The round table of a 5 t welding positioner is built in layers, and this is the middle one. Above it lies a top plate, 1,500 mm across, with a 100 mm hole in its centre and six radial slots 22 mm wide, at 60° to each other, running from 160 to 690 mm from the centre. M20 T-nuts, 35 mm square, must slide beneath these slots and drop in at their outer ends. Below lies a back plate, 1,468 mm across. It is plug-welded to this layer through 24 holes of 30 mm: twelve at 320 mm from the centre, 9° to either side of each slot, and twelve at 455 mm, 15° to either side.

The table bolts to a slewing bearing with 24 M16 screws on a 796 mm circle, over a seat from 700 to 840 mm in diameter. When the table stands vertical, the load bends it at that seat with about 18 kN m. The layers must act as one plate, and every kilogram hangs on the tilting drive. 40 a year.

This layer makes the wide part of the T-slots and joins the plates above and below, so it can be all cut-outs as long as the load's path stays whole. It is laser-cut from 20 mm S355.

The pockets are 38 mm wide, 3 more than the nuts. At their outer ends are 52 mm holes, which pass the nut's 49.5 mm diagonal.

Twelve windows lie between the slots: six round ones of 170 mm and six long ones of 480 × 220. They save about 110 kg. Their rims are also where the core is welded to the top plate far from the edge, which makes the layers work together. Between the two sets, from 340 to 465 mm radius, only the six pockets and the 24 screw holes cut the plate. The bearing's seat lies in that band, and its holes clear the pockets. The plug welds tie in the back plate on both sides of the seat, and land on solid plate, 10 mm or more from any cut-out.

The outside is 1,484 mm: 8 mm back from the top plate and 8 mm beyond the back plate, a step for each edge weld.

CAD program (build123d, mm):

```python
"""Table core."""

import math
from build123d import *

EDGE_BREAK = 0.4  # on the cut edges that a hand meets: plates are chamfered on the router or tumbled, sheet and tube are brushed by hand
RING_OUTER_PCD = 796
RING_BOLTS = 24
TABLE_D = 1500
TABLE_STEP = 8
TABLE_CORE_D = TABLE_D - 2 * TABLE_STEP
TABLE_CORE_T = 20
SLOTS = 6
SLOT_FROM = 160
SLOT_TO = 690
SLOT_BACK_W = 38
SLOT_ENTRY = 52
CORE_CENTRE = 90
HUB_WINDOW, HUB_WINDOW_AT, RIM_WINDOW, RIM_WINDOW_AT = 170, 255, (480, 220), 575  # in the core
METRIC = {4: (0.7, 4.5, 8), 5: (0.8, 5.5, 10), 6: (1, 6.6, 11), 8: (1.25, 9, 15), 10: (1.5, 11, 18), 12: (1.75, 13.5, 20), 16: (2, 17.5, 26)}
CUT = Mode.SUBTRACT


def clear(d):
    return METRIC[d][1]


def polar(r, angle, centre=(0, 0)):
    return centre[0] + r * math.cos(math.radians(angle)), centre[1] + r * math.sin(math.radians(angle))


def circle_of(pcd, count, start=0, centre=(0, 0)):
    return [polar(pcd / 2, start + k * 360 / count, centre) for k in range(count)]


def circles(points, d):
    with Locations(*points):
        Circle(d / 2, mode=CUT)


def break_rim(plate):
    """Breaks both edges of a plate's outline."""
    chamfer([edge for face in plate.faces().filter_by(Plane.XY) for edge in face.outer_wire().edges()], EDGE_BREAK)


RING_START = 180 / RING_BOLTS
OUTER_HOLES = circle_of(RING_OUTER_PCD, RING_BOLTS, RING_START)
SLOT_ENTRIES = circle_of(2 * SLOT_TO, SLOTS)


def table_disc(d, slot_w):
    with BuildSketch() as outline:
        Circle(d / 2)
        with PolarLocations((SLOT_FROM + SLOT_TO) / 2, SLOTS):
            SlotCenterToCenter(SLOT_TO - SLOT_FROM, slot_w, mode=CUT)
        circles(SLOT_ENTRIES, SLOT_ENTRY)
    return outline.sketch


with BuildPart() as core:
    with BuildSketch():
        add(table_disc(TABLE_CORE_D, SLOT_BACK_W))
        Circle(CORE_CENTRE / 2, mode=CUT)
        circles(circle_of(2 * HUB_WINDOW_AT, SLOTS, 180 / SLOTS), HUB_WINDOW)  # the windows' rims are welded to the face
        with PolarLocations(RIM_WINDOW_AT, SLOTS, 180 / SLOTS):
            SlotOverall(*RIM_WINDOW, rotation=90, mode=CUT)
        circles(OUTER_HOLES, clear(16))
    extrude(amount=TABLE_CORE_T)
    break_rim(core)

result = core.part
```
